We need something that holds a closed gearbox up against the underside of a toy's deck. The builder is a child, so it should go on by hand from below and come off again.

Heights are from the output shaft, widths from the middle plane. Where it goes, the gearbox is a plain block, 8.8 mm to each side and from -11.3 to +11.3, with its long edges rounded to 1 mm. The deck lies on top of it, from 11.3 to 13. Two slots go through the deck, one on each side, 6.3 mm long and from 8.8 to 11.1 mm off the middle. Above the deck a battery trough stands 8.7 mm to each side.

The place is 22 mm behind the output shaft. When the drive stalls, 68 N mm tries to tip the gearbox about that shaft, so expect 3 N downward. Quantity: 100,000 a year.

A stirrup round the gearbox needs no screws and nothing on the gearbox itself. I mould it in ABS, 6 mm wide and 1.6 mm thick, parted round its middle.

The arms lie against the block up to height 2 and then splay by 0.6 mm. They need that gap: each hook reaches 0.5 mm past the outer edge of its slot, so the arm must bend inward by that much while the gearbox is in the way.

From height 2 to the hook's ledge at 13.2 the arm is 11.2 mm long. The strain is 1.5 × 1.6 × 0.5 / 11.2² = 1%, which ABS takes repeatedly. The ledges stand 0.2 mm over the deck, so the hooks can snap out fully. Above them the tips taper to find the slots. To take it off, squeeze the two tips inward above the deck. The inner corners have a 0.6 mm radius.

The model, in CadQuery:

```python
"""Clip. A stirrup round the gearbox; X of the piece lies across the body, Y upward from the shaft's height, and Z = 0 is the middle of its width."""

import cadquery as cq

LEAST_DRAFT = 0.6  # degrees, on all sides, both ways from the middle
SLIP = 0.1  # of a piece that is laid or slid in
BOX_R = 11.3
BOX_W = 8.8
CLIP_W = 6
CLIP_T = 1.6
CLIP_SPLAY = 0.6
CLIP_KNEE = 2  # its arms lie on the gearbox up to here
CLIP_HOOK_H = 2.8
CLIP_PLAY = 0.2  # under its hooks
CLIP_LAND = 0.6
CLIP_TIP = 0.9
CLIP_R = 0.6
BARB = 0.5
DECK_TOP = 13

top = BOX_W + CLIP_SPLAY
barb, ledge = top + CLIP_T + SLIP + BARB, DECK_TOP + CLIP_PLAY
hook = [(barb, ledge), (barb, ledge + CLIP_LAND), (top + CLIP_TIP, ledge + CLIP_HOOK_H), (top, ledge + CLIP_HOOK_H)]
right = [(BOX_W + CLIP_T, -BOX_R - CLIP_T), (BOX_W + CLIP_T, CLIP_KNEE), (top + CLIP_T, ledge), *hook, (top, ledge), (BOX_W, CLIP_KNEE), (BOX_W, -BOX_R)]
side = (
    cq.Sketch()
    .polygon([*right, *[(-x, y) for x, y in reversed(right)], right[0]])
    .vertices(">>Y[1]")
    .fillet(CLIP_R)
    .reset()
    .vertices("<Y")
    .fillet(CLIP_R + CLIP_T)
    .reset()
)
clip = (
    cq.Workplane("XY")
    .placeSketch(side)
    .extrude(CLIP_W / 2, taper=LEAST_DRAFT)
    .mirror("XY", union=True)
)

result = clip
```
